- One of two upright rods that keep a pressing plate level as an air cylinder moves it 250 mm.
- Lower end: a 20 mm socket in the plate, 6 mm deep. An M8 screw stands 14.5 mm up from its floor and is tightened from below.
- Bush: fixed, self-lubricating brass, 20 mm bore, 50 mm long. Its lower end is 97 mm above the socket's floor with the plate up, and 347 mm with the plate down.
- Height: the cylinder beside it ends 465 mm above the socket's floor with the plate up. The rod should not stand higher.
- Bending: 2.8 N·m in normal work, 59 N·m if the press jams on one side.
- A stroke down and up every 8 s, indoors. 24 a year.

Constant sliding in brass calls for a hard, smooth surface, so the rod is shaft steel, turned, ground and hard chromed. It is 0.04 mm under the bush's 20 mm.

Bending is uniform below the bush, and the weakest section is the drilled end. Less the 8 mm thread, its modulus is 760 mm³, so a jam gives 59,000 / 760 = 78 MPa, low for this steel.

With the plate down, the bush ends 397 mm above the socket's floor. A length of 464 mm leaves 67 mm above it and still stays below the cylinder's top when the plate is up.

The M8 thread is 17 mm deep for 14.5 mm of screw. To hold the rod while that screw is tightened, two flats 17 mm across are milled near the top. They stay 46 mm clear of the bush at the bottom of the stroke, so they never run into it. Both ends have 1 mm chamfers.

CAD program (build123d, mm):

```python
"""Guide rod."""

import math
from collections import namedtuple
from build123d import *

UP, DOWN = (0, 0, 1), (0, 0, -1)
STANDING = (Align.CENTER, Align.CENTER, Align.MIN)
PITCH = {3: 0.5, 4: 0.7, 5: 0.8, 6: 1, 8: 1.25, 10: 1.5, 16: 1.5}
TAP_DRILL = {3: 2.5, 4: 3.3, 5: 4.2, 6: 5, 8: 6.8, 10: 8.5, 16: 14.5}
DRILL_POINT = 118
LEAD_IN = 0.5
RUNNING = 0.04
GUIDE_D = 20
GUIDE_L = 464
GUIDE_THREAD = 17
GUIDE_FLATS, GUIDE_FLATS_AT = (17, 10), GUIDE_L - 16
Drilling = namedtuple("Drilling", "at way d depth blind thread length seat seat_depth fit", defaults=(False, 0, 0, 0, 0, False))


def tapped(m, at, way, length):
    return Drilling(at, way, TAP_DRILL[m], length + math.ceil(2.5 * PITCH[m]), True, m, length)


def facing(at, way, x_dir=None):
    return Plane(at, x_dir=x_dir, z_dir=way).location


GUIDE_HOLES = [tapped(8, (0, 0, 0), UP, GUIDE_THREAD)]


def round_bar(d, z0, z1, mode=Mode.ADD):
    with Locations((0, 0, z0)):
        Cylinder(d / 2, z1 - z0, align=STANDING, mode=mode)


def bore(d, z0, z1):
    round_bar(d, z0, z1, Mode.SUBTRACT)


def spanner_flats(across, length, at):
    for side in (-1, 1):
        with Locations((0, side * across, at)):
            Box(2 * across, across, length, mode=Mode.SUBTRACT)


def lead_in(d):
    Cone(d / 2 + LEAD_IN, d / 2, LEAD_IN, align=STANDING, mode=Mode.SUBTRACT)


def point_length(d):
    return d / 2 / math.tan(math.radians(DRILL_POINT / 2))


def drill(holes):
    for hole in holes:
        with Locations(facing(hole.at, hole.way)):
            bore(hole.d, 0, hole.depth)
            if hole.blind:
                with Locations((0, 0, hole.depth)):
                    Cone(hole.d / 2, 0, point_length(hole.d), align=STANDING, mode=Mode.SUBTRACT)
            if hole.thread:
                bore(hole.thread, 0, hole.length)
            if hole.seat:
                bore(hole.seat, 0, hole.seat_depth)
            if hole.fit:
                lead_in(hole.d)
            if hole.fit and not hole.blind:
                with Locations(facing((0, 0, hole.depth), DOWN)):
                    lead_in(hole.d)


with BuildPart() as rod:
    round_bar(GUIDE_D - RUNNING, 0, GUIDE_L)
    chamfer(rod.edges().filter_by(GeomType.CIRCLE), 2 * LEAD_IN)
    spanner_flats(*GUIDE_FLATS, GUIDE_FLATS_AT)
    drill(GUIDE_HOLES)

result = rod.part
```
